The undriven side of a tilting camera cradle on a drone hangs on a small ball bearing in a fixed arm. The cradle is printed nylon, too soft to hold the pivot screw by itself. Datum: the cradle's side face, outward positive.

- Bearing: the face of its inner ring lies at 4.2 mm. That ring is 6.6 mm across; the outer ring's face starts at 8.4 mm across and must not be touched.
- Pivot: a shoulder screw through the bearing, with an M4 thread that reaches 5.5 mm inward from the ring's face.
- Cradle: a 10.3 mm recess, 2.3 mm deep. Three 2.2 mm tapping screws on a 16 mm circle.
- Load: 20 N across the axis in a hard landing. It turns 90° each way.
- 30 a year.

What matters here is seating the bearing's inner ring squarely without rubbing on the outer one. A boss 7 mm in diameter ends at 4.2 mm. Inside its chamfer the end face is 6.4 mm across, so it backs nearly all of the 6.6 mm ring, and the boss stays 0.7 mm inside the start of the outer ring's face. The screw's shoulder tightens against the boss, and its head keeps the ring in place.

The M4 thread runs right through the hub, 6.2 mm long, so all 5.5 mm of the screw's thread is engaged in metal. In nylon it would creep loose.

A 22 mm flange, 2 mm thick, spreads the load on the cradle, with three 2.4 mm holes for the tapping screws. A 10 mm spigot, 2 mm long, guides the hub into the recess with 0.15 mm of play all round. The screws have only 0.1 mm in their holes, so it is they that set the axis, to about 0.1 mm, which is near enough for this pivot. If the flange slips they also take the 20 N, about 7 N each, which is little for a 2.2 mm screw in nylon. Boss, flange, spigot and thread share one axis, which makes it a turned part. 7075-T6 gives a strong thread at little weight.

CAD program (CadQuery, mm):

```python
"""Idle hub."""

import cadquery as cq

LEAD_IN = 0.3
PIN_D = 7
TILT_HUB_D, TILT_HUB_T, TILT_PILOT, TILT_HUB_TOP, TILT_HUB_SCREWS = 22, 2, 10, 4.2, 8


def hub_profile(boss):
    return [(boss / 2 - LEAD_IN, TILT_HUB_TOP), (boss / 2, TILT_HUB_TOP - LEAD_IN), (boss / 2, TILT_HUB_T), (TILT_HUB_D / 2, TILT_HUB_T), (TILT_HUB_D / 2, 0),
            (TILT_PILOT / 2, 0), (TILT_PILOT / 2, LEAD_IN - TILT_HUB_T), (TILT_PILOT / 2 - LEAD_IN, -TILT_HUB_T)]


hub = (
    cq.Workplane("XZ")
    .polyline([(2, TILT_HUB_TOP), *hub_profile(PIN_D), (2, -TILT_HUB_T)])
    .close()
    .revolve(360, (0, 0, 0), (0, 1, 0))
)

screws = (
    cq.Workplane("XY")
    .polarArray(TILT_HUB_SCREWS, 90, 360, 3)
    .circle(2.4 / 2)
    .extrude(TILT_HUB_T)
)

result = hub.cut(screws)
```
